- Friction face for a motor shaft brake. One lies on each side of a steel disc, 76 mm across with a 30.5 mm hole.
- Both sit in a round recess of 76.5 mm. Between its floor and the clamp plate are 5 mm, which hold the 2 mm disc, a wave washer working at 1 mm height, and both linings.
- The recess floor is open inside 56 mm.
- The washer presses with 85 N on a band from 64 to 75 mm diameter.
- The disc should slip above 1.5 Nm. The linings must not turn with it.
- A slot 10 mm wide leaves the recess sideways. Its middle line runs 12 mm beside the shaft axis, and it ends 50 mm out. The motor's three leads climb through its outer end, beyond 47 mm, and need that room.
- Dry, inside a closed joint. 6,000 a year.

The stack leaves 2 mm for two linings, so each is 1 mm thick. Phenolic laminate comes in that sheet, and a flat outline at 6,000 a year suits a cutting die.

The ring is 76 mm outside and 62 mm inside, so it supports the washer's whole band. With a friction of 0.3, the two faces give 2 × 85 N × 0.3 × 34.5 mm = 1.8 Nm, above the 1.5 Nm asked. The friction has to be confirmed on samples. Pressure is low: 85 N over 1,517 mm² is 0.06 MPa.

To stop it turning I use the slot that is already there. A tab 9.6 mm wide reaches 42 mm out from the axis and leaves 0.2 mm of play on each side. It ends 5 mm short of the motor's leads. At a friction of 0.45 one lining drags with 1.3 Nm, or about 34 N at the tab. On the shorter edge that is about 10 MPa, so the lining needs no glue or rivets.

CAD program (OpenSCAD, mm):

```openscad
// Large brake lining. Its tab lies in the slot of the motor's leads.

$fn = 192;

lining_t = 1;
lead_y = 12;
lead_slot = 10;
disc_r = 38;

module rounded_rectangle(size, r) {
    offset(r = r)
        square([size[0] - 2 * r, size[1] - 2 * r], center = true);
}

module lining() {
    linear_extrude(height = lining_t)
        difference() {
            union() {
                circle(disc_r);
                translate([disc_r + 4 - 15 / 2, lead_y])
                    rounded_rectangle([15, lead_slot - 0.4], 1);
            }
            circle(disc_r - 7);
        }
}

lining();
```
